- Side wall of a 350 A welding power source; it comes off for service.
- Datum: middle of the case's length, at its underside. The case is 518 mm long and 523 mm high.
- Its earthed frame takes ST4.2 earthing screws, whose toothed flanges cut through the paint and bond the wall. They sit at ±244 mm, at heights of 180 and 330 mm, and at −220, 0 and +220 mm, at heights of 15 and 508 mm.
- Transformer and choke stand inside, centred 110 mm toward the front. Warm air should leave beside and above them.
- Live parts behind: no tool or falling drop may get in.
- Workshop air with grinding dust.
- 300 a year.

A flat panel is enough, as the frame behind it has the folds. I use 1.5 mm DC01, 518 × 519 mm, which leaves 2 mm free at top and bottom. Ten 4.6 mm holes clear the screws.

Plain slots would let drops and wires straight in. Louvres that open downward shed water and hide the live parts. There are 50, in two columns centred 53 and 165 mm toward the front, from 127 to 319 mm up, beside and above the hot units. One small punch makes them all, hit by hit, so the pattern needs no large die. Holes and louvres are made on the same machine before powder coating.

Each louvre is 84 mm long and opens about 1 mm. Together they give roughly 50 × 80 × 1 = 4,000 mm². That is modest, so the end walls must carry most of the air. At a pitch of 8 mm, 2.5 mm of flat sheet stays between rows.

The model, in build123d:

```python
"""Far side wall of the power source, laid flat: x runs from the middle of the case toward its rear, y up from its underside, and z outward from the sheet's inner face."""

from types import SimpleNamespace as Sizes
from build123d import *

ADD, CUT = Mode.ADD, Mode.SUBTRACT
X = Vector(1, 0, 0)
Y = Vector(0, 1, 0)
SHEET = 1.5
PILOT_HOLE = 3.3
SCREW_HOLE = 4.6
SOURCE = Sizes(x=-521, length=518, width=320, height=523, feet=15)
LOUVRE = Sizes(length=84, width=5.5, height=2.5, pitch=8, rows=25, columns=(53, 165), first=127)
INTERFACE = Sizes(x=-200, z=392, size=(106, 216, 52))


def corners(dx, dy, x=0, y=0):
    return [(x + a * dx / 2, y + b * dy / 2) for a in (-1, 1) for b in (-1, 1)]


def frame(origin, z, x=None):
    return Location(Plane(origin, x_dir=x, z_dir=z))


def outline(points, plane=Plane.XY):
    """A sketch through corners; a third number rounds that corner, or chamfers it if negative."""
    with BuildSketch(mode=Mode.PRIVATE) as sketch:
        with BuildLine():
            Polyline([p[:2] for p in points], close=True)
        make_face()
        for u, v, size in (p for p in points if len(p) == 3):
            corner = sketch.vertices().sort_by_distance((u, v, 0))[0]
            fillet(corner, size) if size > 0 else chamfer(corner, -size)
    return plane * sketch.face()


def slab(points, thickness, plane=Plane.XY, mode=ADD):
    extrude(outline(points, plane), thickness, dir=plane.z_dir, mode=mode)


def block(x0, x1, y0, y1, z0, z1, r=0, mode=ADD):
    slab([(x, y, r) if r else (x, y) for x, y in ((x0, y0), (x1, y0), (x1, y1), (x0, y1))], z1 - z0, Plane.XY.offset(z0), mode)


def pierce(place, seats, d, reach=7):
    """Holes through a sheet that lies at place, under the screws or sockets that sit at seats."""
    with Locations([place.inverse() * seat for seat in seats]):
        Cylinder(d / 2, 2 * reach, mode=CUT)


CASE_X = SOURCE.length / 2
CASE_Y = SOURCE.width / 2
SIDE_AT = {s: frame((0, s * (CASE_Y - SHEET), 0), Y * s, X * -s) for s in (-1, 1)}
SIDE_SCREWS = {s: [frame((x, s * CASE_Y, z), Y * s) for x, z in [*corners(SOURCE.length - 30, 150, 0, 255), *((x, z) for x in (-220, 0, 220) for z in (15, SOURCE.height - 15))]] for s in (-1, 1)}
BOX_AT = frame((INTERFACE.x, -CASE_Y, INTERFACE.z), -Y, X)
BOX_SCREWS = [BOX_AT * Pos(0, y, SHEET) for y in (-72, 72)]


def louvre_spots(side):
    return [(-side * x, LOUVRE.first + k * LOUVRE.pitch) for x in LOUVRE.columns for k in range(LOUVRE.rows)]


side = 1

l, w, h = LOUVRE.length / 2, LOUVRE.width / 2, LOUVRE.height
with BuildPart() as hood:
    slab([(-w, 0), (w, 0), (-w, h)], 2 * l, Plane.YZ.offset(-l))
    slab([(-l, 0), (l, 0), (l - h, h), (h - l, h)], 2 * w, Plane.XZ.offset(-w), Mode.INTERSECT)
with BuildPart() as part:
    block(-CASE_X, CASE_X, 2, SOURCE.height - 2, 0, SHEET)
    pierce(SIDE_AT[side], SIDE_SCREWS[side], SCREW_HOLE)
    if side < 0:
        pierce(SIDE_AT[side], BOX_SCREWS, PILOT_HOLE)
    for z, mode in ((SHEET, ADD), (0, CUT)):
        with Locations([(x, y, z) for x, y in louvre_spots(side)]):
            add(hood.part, mode=mode)

result = part.part
```
